- Supports the aileron servo's removable cover inside a drone's left wing.
- It lies on the inside of the lower skin, between two ribs 122.5 mm apart.
- Cover: 54 × 54, its centre 71 mm outboard of the inner rib's face. It is turned 2.9° to follow the hinge. Four M2 screws on a 46 mm square hold it from below.
- The servo, 30 × 35 × 10 with lugs 43 across, is fixed to the cover and goes in and out with it.
- Servo torque: 1 N m at most. Its 16 mm arm points down through the cover and drives a pushrod that runs fore and aft, 11 mm below the frame and 18 mm inboard of the cover's centre.
- Dry, up to 60 °C; 40 a year.

The thin skin cannot hold screws, so this frame spreads the cover's load over the skin and both ribs. It is 121.5 mm long and 68 mm wide, 0.5 mm clear of each rib, with elastic glue in the gaps. A frame that filled the 122.5 mm between the ribs would have no room: sintering may make it 0.4 mm longer, and warming from 20 to 60 °C adds 0.5 mm. The two gaps have room for both, 0.9 mm in all.

Four bosses, 7 mm across and 4.5 mm high, hold M2 inserts, because the cover will be opened many times. At full torque the pushrod pulls with 1,000 / 16 = 63 N. A quarter of that, with the twist of 63 × 18 N mm about the cover's centre, loads the worst screw with 23 N sideways; the tilt adds 63 × 11 / 46 / 2 = 7.5 N of pull. Both are small for an M2 insert.

A 2 mm floor gives a broad glue face, and a rim 6 mm high stiffens it. The opening is 32 × 43 mm, with a wider slot of 45 × 10 mm where the servo's lugs pass. It is turned with the cover. A second opening of 50 × 30 mm lies nearer the inner rib.

Sintered PA12 makes floor, rim and bosses in one piece. It stays unpainted, as nobody sees it.

The part in FreeCAD (millimetres):

```python
"""Left servo frame.

x runs aft from the wing root's leading edge, y to the right from the drone's middle, z up from the wing's underside.
The inner rib's face is at y = -631, and the inside of the lower skin at z = 1.2.
"""

import math
import FreeCAD as App
import Part
from FreeCAD import Vector

SKIN = 1.2
PLY = 3
THICK_PLY = 6
ROOT_Y, AILERON_Y, TIP_Y, BOOM_Y = 122, 625, 1132, 398
BOOM_RIB = 17
RIBS = [(ROOT_Y + 3, THICK_PLY), (260, PLY), (BOOM_Y - BOOM_RIB - PLY / 2, THICK_PLY), (BOOM_Y + BOOM_RIB, PLY),
        (AILERON_Y, 2 * THICK_PLY), (755, PLY), (940, PLY), (TIP_Y, THICK_PLY)]  # y, thickness
AILERON = dict(ends=((217, AILERON_Y, 6.2), (191, TIP_Y, 6.2)), horn=62, servo=(0, 0))
PUSHROD = 50
SERVO, SERVO_Y, SERVO_LUGS = (30, 35, 10), 20.5, 37
COVER = 54
COVER_Y = 18
COVER_SCREWS = (46, 46)
COVER_INSERT = (3, 4)
RIB_GAP = 0.5  # at each end, for elastic glue: sintering and warmth make the frame longer


def corners(size):
    return [Vector(i * size[0] / 2, j * size[1] / 2, 0) for i in (-1, 1) for j in (-1, 1)]


def hinge_of(flap):
    """A control surface's hinge: at its inner end, y along it, x aft."""
    inner, outer = [Vector(*end) for end in flap["ends"]]
    along, up = outer - inner, Vector(0, 0, 1)
    return App.Placement(inner, App.Rotation(along.cross(up), along, up, "ZXY"))


def servo_of(flap):
    """On the servo's shaft, in the plane of arm and horn; the two and the pushrod form a parallelogram."""
    drop, tilt = flap["servo"]
    shaft = Vector(-math.sqrt(PUSHROD ** 2 - drop ** 2), flap["horn"], drop)
    return hinge_of(flap) * App.Placement(shaft, App.Rotation(Vector(0, 1, 0), tilt))


def pegs(place, points, d, start, end):
    """Round stock along the place's z, from start to end."""
    return [Part.makeCylinder(d / 2, end - start, point + Vector(0, 0, start)).transformed(place.toMatrix())
            for point in points]


def block(x, y, size, start, end):
    return Part.makeBox(size[0], size[1], end - start, Vector(x - size[0] / 2, y - size[1] / 2, start))


def rounded_block(x, y, size, radius, start, end):
    box = block(x, y, size, start, end)
    upright = [e for e in box.Edges if abs(e.tangentAt(e.FirstParameter).z) > 0.9]
    return box.makeFillet(radius, upright)


def left_hand(piece):
    return piece.mirror(Vector(0, 0, 0), Vector(0, 1, 0))


def servo_window(depth):
    body = rounded_block(0, COVER_Y, (SERVO[0] + 2, SERVO[1] + 8), 1, -depth, depth)
    lugs = rounded_block(0, SERVO_Y, (SERVO_LUGS + 8, 10), 2, -depth, depth)
    return body.fuse(lugs).removeSplitter()


COVER_HOLES = [Vector(0, COVER_Y, 0) + point for point in corners(COVER_SCREWS)]
COVER_SEAT = -SERVO[2] / 2


def make_right_servo_frame():  # lies on the lower skin, between two ribs
    inner, outer = RIBS[4][0] + RIBS[4][1] / 2 + RIB_GAP, RIBS[5][0] - RIBS[5][1] / 2 - RIB_GAP
    servo = servo_of(AILERON) * App.Placement(Vector(0, 0, COVER_SEAT), App.Rotation())
    x, y = servo.Base.x, (inner + outer) / 2
    part = block(x, y, (COVER + 14, outer - inner), SKIN, SKIN + 6)
    part = part.cut(block(x, y, (COVER + 7, outer - inner - 4), SKIN + 2, SKIN + 7))
    part = part.cut(rounded_block(x, inner + 22, (50, 30), 8, 0, 5))
    part = part.cut(servo_window(3).transformed(servo.toMatrix()))
    part = part.fuse(pegs(servo, COVER_HOLES, COVER_INSERT[0] + 4, 0, COVER_INSERT[1] + 0.5)).removeSplitter()
    part = part.cut(pegs(servo, COVER_HOLES, COVER_INSERT[0], -1, 6))
    return part.removeSplitter()


def make_left_servo_frame():
    return left_hand(make_right_servo_frame())


result = make_left_servo_frame()
Part.show(result)
```
